A bearing quill, 109.9 mm outside and 95 mm inside at its end, slides in a housing so that hot work can grow lengthwise. Please design the stop that keeps it from leaving the housing at the back.

The stop fastens to the housing's rear face, which is 137.9 mm across with a 110 mm bore. That face has four M5 threads, 13 mm deep, on a 122 mm circle at 45° to the axes. In mid-position the quill ends 4 mm short of the face, and this is the travel wanted. A 60 mm spindle with a retaining clip, 72 mm over its lugs, sticks out of the quill and must turn and move freely through the stop.

The housing is pushed into a 138 mm bore with the stop already on it. With no work fitted, turning the machine throws the quill outward with about 35 N; loading adds knocks. Greasy inside, dusty outside. 120 a year.

A flat ring does this: 5 mm S235, laser cut and zinc plated, with no machining.

The 98 mm hole sets the stop. It leaves a lip 6 mm wide inside the housing's 110 mm bore, so the quill's end lands on steel all round. Being larger than 95 mm, the hole keeps the lip on the quill and off the bearing's outer ring. The spindle's clip, 72 mm over its lugs, passes with 13 mm to spare all round.

Outside, 137 mm lets the ring follow the housing through its 138 mm bore. Four 5.5 mm holes match the M5 threads; a 16 mm screw then enters 11 of the 13 mm. At 35 N plus knocks, 5 mm is far stronger than needed, and it stays flat under the screw heads.

CAD program (FreeCAD, mm):

```python
"""Tail ring."""

from math import cos, radians, sin

import FreeCAD as App
import Part
from FreeCAD import Vector


def polar(r, angle, centre=(0, 0)):
    return centre[0] + r * cos(radians(angle)), centre[1] + r * sin(radians(angle))


def circle(d, count, first=0, centre=(0, 0)):
    return [polar(d / 2, first + 360 * k / count, centre) for k in range(count)]


CLEAR = {3: 3.4, 4: 4.5, 5: 5.5, 6: 6.6, 8: 9, 10: 11, 12: 13.5, 16: 17.5, 20: 22}
TAIL_PILOT = 138
TAIL_LIP = 98
TAIL_RING_SCREWS = circle(122, 4, 45)


def rod(d, start, end, at=(0, 0)):
    return Part.makeCylinder(d / 2, end - start, Vector(at[0], at[1], start))


ring = rod(TAIL_PILOT - 1, 0, 5).cut(rod(TAIL_LIP, 0, 5))
ring = ring.cut([rod(CLEAR[5], 0, 5, at) for at in TAIL_RING_SCREWS])

result = ring
Part.show(result)
```
